- Holds one end of a rail robot's fixed front axle under the frame. Needed: 100 a year.
- Datum: the axle's centre; x runs backward, z up.
- Axle: 20 mm diameter. It must come out downward with both rollers on it, and is clamped endwise by an M8 screw with a 28 mm washer, tightened to 6 N m with thread lock.
- Frame arm: the end of a 40 mm square tube, from x = 100 to 140 and z = 33.3 to 73.3. It butts on the hanger's inner face.
- Loads: 670 N upward from the axle, and 335 N sideways when a roller's flange touches the pipe. Off the rail the robot stands on floor wheels, and the axle with its rollers, 8 kg, hangs in its two hangers.
- Nothing may hang more than 60 mm below the axle's centre.
- Wet greenhouse air.

The axle has to drop out with its rollers on, so the seat is a slot open at the bottom, 20.5 mm wide. Its closed, round end lies on the axle's centre. On the rail the robot's weight presses that end onto the axle. Off the rail the axle hangs by the clamping alone, with 40 N at each end. At 6 N m the screw pulls with about 6 / (0.2 × 0.008) = 3750 N, and at a friction of 0.15 its washer alone holds 560 N. A loose screw would let the axle drop, hence the thread lock.

A flat plate does the whole job: laser-cut from 6 mm S235 and welded to the arm's end. The upward load is slight in the plane of the plate. The sideways push decides. At the arm's near edge it bends the plate with 335 × 100 = 33.5 N m, and a section 77 mm deep and 6 mm thick sees about 72 MPa.

The outline tapers from the slot to the arm and ends 55 mm below the axle, inside the limit. Its corners are rounded to 4 mm, and it is tumbled before coating.

The part in FreeCAD (millimetres):

```python
"""Axle hanger. Flat, about the axle; x runs toward the arm, and y is the brief's z. The axle enters its slot from below."""

import FreeCAD as App
import Part
from FreeCAD import Vector

PLATE = 6
RAIL_Z = 200
TREAD_D = 120
AXLE_Y, AXLE_Z, AXLE_D = 600, RAIL_Z + TREAD_D / 2, 20
PILLOW_H = 33.3
TUBE = 40
TUBE_R = 4
FRAME_Z = AXLE_Z + PILLOW_H
FRAME_TOP = FRAME_Z + TUBE
ARM_Y = -480
HANGER_DROP, HANGER_NOSE = 55, 45

reach, top = AXLE_Y + ARM_Y + TUBE / 2, FRAME_TOP - AXLE_Z
outline = Part.makePolygon([
    Vector(-HANGER_NOSE, -HANGER_DROP, 0),
    Vector(HANGER_NOSE, -HANGER_DROP, 0),
    Vector(reach, top - TUBE, 0),
    Vector(reach, top, 0),
    Vector(0, top, 0),
    Vector(-HANGER_NOSE, top - TUBE, 0),
    Vector(-HANGER_NOSE, -HANGER_DROP, 0),
])
hanger = Part.Face(outline).extrude(Vector(0, 0, PLATE))
corners = [e for e in hanger.Edges if e.BoundBox.ZLength > PLATE / 2]
hanger = hanger.makeFillet(TUBE_R, corners)

# The slot is round about the axle and open at the bottom edge
slot_r = (AXLE_D + 0.5) / 2
slot_end = Part.Arc(Vector(slot_r, 0, 0), Vector(0, slot_r, 0), Vector(-slot_r, 0, 0)).toShape()
slot_sides = Part.makePolygon([
    Vector(-slot_r, 0, 0),
    Vector(-slot_r, -HANGER_DROP, 0),
    Vector(slot_r, -HANGER_DROP, 0),
    Vector(slot_r, 0, 0),
])
slot = Part.Face(Part.Wire([slot_end] + slot_sides.Edges)).extrude(Vector(0, 0, PLATE))
hanger = hanger.cut(slot)

result = hanger
Part.show(result)
```
